Each arm of our quadcopter is a 35 mm tube, held at its root in a split clamp between two decks. Design the clamp's lower half; we use 1,200 a year.

Take the tube's axis as datum, with zero along it at the clamp's middle. The lower deck's top face is 22.5 mm below the axis. The parting gap is 1 mm, centred on the axis. Four M4 bolts come down from the upper half, 11 mm either way along the tube and 22 mm either side. From below, M4 screws through the deck come up on three of the same four lines.

A pin of 3 x 6 mm must stand in a hole in the tube's underside at zero, so that the tube can neither turn nor slide. The rotor bends the tube with 60 N m here. The tube ends 22 mm inboard of zero, and other parts stand 35 mm to either side. It is dry inside the body.

The bore, the seats on the deck and the parting faces all run straight along the tube, so one extruded section in 6061-T6 gives them. What remains is sawing to 32 mm, milling a pocket in each side, and drilling, tapping and reaming in a jig.

The section is 54 mm wide. Under the tube the metal is relieved to a strap 3.5 mm thick, which leaves two columns, 11 mm wide at the deck, that carry the bolts straight down.

The four M4 threads run right through. Bolts from above and deck screws from below share them, so no second set of holes is needed. The strap has a 3 mm reamed hole at its middle for the pin, which stands through it into the tube.

A round pocket in each side, 13 mm across and 9 mm deep, removes metal between the bolts, where little load passes.

The part in FreeCAD (millimetres):

```python
"""Root saddle, drawn upside down: x runs along the tube's axis from the clamp's middle, and z points down to the lower deck."""

import math

import FreeCAD as App
import Part
from FreeCAD import Vector

TUBE_D = 35
DECK_GAP = 45
ROOT_L = 32
ROOT_W = 54
ROOT_SPLIT = 1
ROOT_STRAP = (32, 3.5)
ROOT_BOLTS = [(x, y) for x in (-11, 11) for y in (-22, 22)]
ROOT_PIN, SADDLE_WINDOW = (3, 6), (13, 12, 9)  # clocks the tube and stops it sliding; diameter, height and depth of the saddle's pockets
DOWN = Vector(0, 0, -1)


def drill(shape, places, d, depth):
    """Holes that go down from the places, each a point and a direction."""
    return shape.cut([Part.makeCylinder(d / 2, depth, point, way) for point, way in places])


def level(points, z):
    return [(Vector(x, y, z), DOWN) for x, y in points]


def arched_block(width, bottom, top, r):
    """A block along the tube, less a cylinder of radius r round the tube's axis that opens its underside."""
    x = -ROOT_L / 2
    y = math.sqrt(r**2 - bottom**2)
    points = [(y, bottom), (width / 2, bottom), (width / 2, top), (-width / 2, top), (-width / 2, bottom), (-y, bottom)]
    if math.isclose(y, width / 2):
        points = points[1:-1]
    points = [Vector(x, py, pz) for py, pz in points]
    arc = Part.Arc(points[-1], Vector(x, 0, r), points[0]).toShape()
    wire = Part.Wire(Part.makePolygon(points).Edges + [arc])
    return Part.Face(wire).extrude(Vector(ROOT_L, 0, 0))


def long_edges(shape):
    return [e for e in shape.Edges if e.BoundBox.XLength > ROOT_L / 2]


def root_clamp_body():
    # leaves a strap round the tube between the two rows of bolts
    strap_r = TUBE_D / 2 + ROOT_STRAP[1]
    strap_z = math.sqrt(strap_r**2 - (ROOT_STRAP[0] / 2) ** 2)
    relief = arched_block(ROOT_STRAP[0], strap_z, DECK_GAP, strap_r)
    relief = relief.makeFillet(1.5, [e for e in long_edges(relief) if e.CenterOfMass.z < DECK_GAP / 2])

    section = arched_block(ROOT_W, ROOT_SPLIT / 2, DECK_GAP / 2, TUBE_D / 2)
    section = section.makeFillet(0.6, long_edges(section))
    return section.cut(relief)


def root_clamp(hole):
    return drill(root_clamp_body(), level(ROOT_BOLTS, DECK_GAP / 2), hole, DECK_GAP / 2)


SADDLE_WINDOWS = [(Vector(0, s * ROOT_W / 2, SADDLE_WINDOW[1]), Vector(0, -s, 0)) for s in (1, -1)]
SADDLE_STRAP = (Vector(0, 0, TUBE_D / 2 + 1.5 * ROOT_STRAP[1]), DOWN)  # starts clear of the strap's round top

saddle = root_clamp(4)
saddle = drill(saddle, [SADDLE_STRAP], ROOT_PIN[0], 2 * ROOT_STRAP[1])
saddle = drill(saddle, SADDLE_WINDOWS, SADDLE_WINDOW[0], SADDLE_WINDOW[2])

result = saddle
Part.show(result)
```
